A padded seat on an arcade machine needs its soft core, on which players of up to 150 kg sit down hard, often on the edge. It is glued on a flat board of 412 x 682 mm with 54 mm corner radii, whose top lies 447 mm above the player's feet, and a 1 mm cover is stretched over it and pulled under the board; the finished seat is to be 430 to 530 mm above the feet. Four tee nuts sit in the board, 270 mm apart along its short side and 400 mm along its long side, and their flanges, 19 mm across and 1.3 mm high, stand on its top. The machine stands indoors, and 120 cores are needed a year.

The height comes first: 447 mm of board, 30 mm of foam and 1 mm of cover put the seat at 478 mm, in the middle of the range asked for.

The outline follows the board, 412 x 682 mm with 54 mm corners, so that board and foam give the cover one smooth side. The edge stands upright for 7 mm, then rounds into a slope of 16 mm in 40 mm that ends at the flat top. This slope keeps a hard rim from the thighs and lets the cover turn the edge without a sharp fold. A 10 mm rounding blends its lower end and a 50 mm rounding its upper end. The underside stays flat, as the foam gives the 1.3 mm over the tee nuts' flanges.

The shape alone doesn't carry the player: the foam is only 30 mm thick, and 14 mm at the rim. A player of 150 kg brings about 1500 N, which on some 0.1 m2 of seat is 15 kPa, and about twice that when sitting down hard or on the edge. Common upholstery foam, which yields 40 % at 4 to 6 kPa, would go flat on the board. The core is therefore of firm bonded polyurethane foam that takes at least 20 kPa at 40 % compression. Under the 15 kPa of a player sitting still it yields less than 40 %, which leaves over 18 of its 30 mm. The 30 kPa of a hard landing or a seat on the edge presses it further, so a first one must be tried at the edge before the rest are cut.

At 120 a year a foaming mould is hard to justify for so plain a shape. The core is routed from a slab of the bonded foam: first the outline, then the crowned edge in level rounds with a ball-ended cutter.

The model, in CadQuery:

```python
"""Cushion foam: firm bonded polyurethane, at least 20 kPa at 40 % compression. z = 0 is the underside of the 12 mm board, 435 mm above the player's feet; the foam starts on the board's top, at z = 12."""

import cadquery as cq

CUSHION_L, CUSHION_W, CUSHION_R, CUSHION_H = 414, 684, 55, 43
CROWN, CROWN_R = (16, 40), (10, 50)  # the edge falls 16 in 40, blended below and above
CLOTH = 1
BOARD_T = 12
BOARD = CUSHION_L - 2 * CLOTH, CUSHION_W - 2 * CLOTH, CUSHION_R - CLOTH
low = BOARD_T

outline = cq.Sketch().rect(BOARD[0], BOARD[1]).vertices().fillet(BOARD[2]).reset()

pad = (
    cq.Workplane("XY", origin=(0, 0, low))
    .placeSketch(outline)
    .extrude(CUSHION_H - CLOTH - low)
    .edges(">Z")
    .chamfer(*CROWN)
)
for level, radius in zip((CUSHION_H - CLOTH - CROWN[0], CUSHION_H - CLOTH), CROWN_R):
    pad = pad.edges().filter(lambda e: abs(e.Center().z - level) < 0.1).fillet(radius)

result = pad
```
